On two of a robot's servo motors, a pinion is held against the shaft's shoulder by one M8 x 20 screw in the shaft's end, and this piece passes the screw's grip to the pinion. The pinion has a 24 mm bore with a keyway that reaches 15.3 mm from the axis, and ends in a recess 34 mm across and 10 mm deep; the shaft stops 1 mm below the recess's floor. The spur teeth make no thrust, but the drive reverses constantly in grease, and 1,200 pieces are needed a year.

The screw must clamp the pinion and not the shaft, so the washer bears on the recess's floor and bridges the 1 mm gap over the shaft's end.

Its outside is 31 mm. That spans nearly all of the keyway's open end, which reaches 15.3 mm from the axis, and leaves 1.5 mm all round in the recess. The bore is 9 mm, for an M8 screw.

A thin washer would dish into the 24 mm bore under the head. I make it 5 mm thick, in alloy steel 42CrMo4. The screw then still has 20 - 5 - 1 = 14 mm in the shaft. It is a plain ring turned from bar, with its edges chamfered.

The model, in FreeCAD:

```python
"""End washer.

Z runs out along the motor's shaft from the motor's flange face; the washer's face at z = 59 bears on the recess's floor.
"""

import FreeCAD as App
import Part
from FreeCAD import Vector

start, end = 59, 64
outside = 31  # diameter
inside = 9  # diameter
lead = 0.5

base = Vector(0, 0, start)
piece = Part.makeCylinder(outside / 2, end - start, base)
piece = piece.cut(Part.makeCylinder(inside / 2, end - start, base))

# every proud edge chamfered
rims = [e for e in piece.Edges if isinstance(e.Curve, Part.Circle)]
piece = piece.makeChamfer(lead, rims)

result = piece
Part.show(result)
```
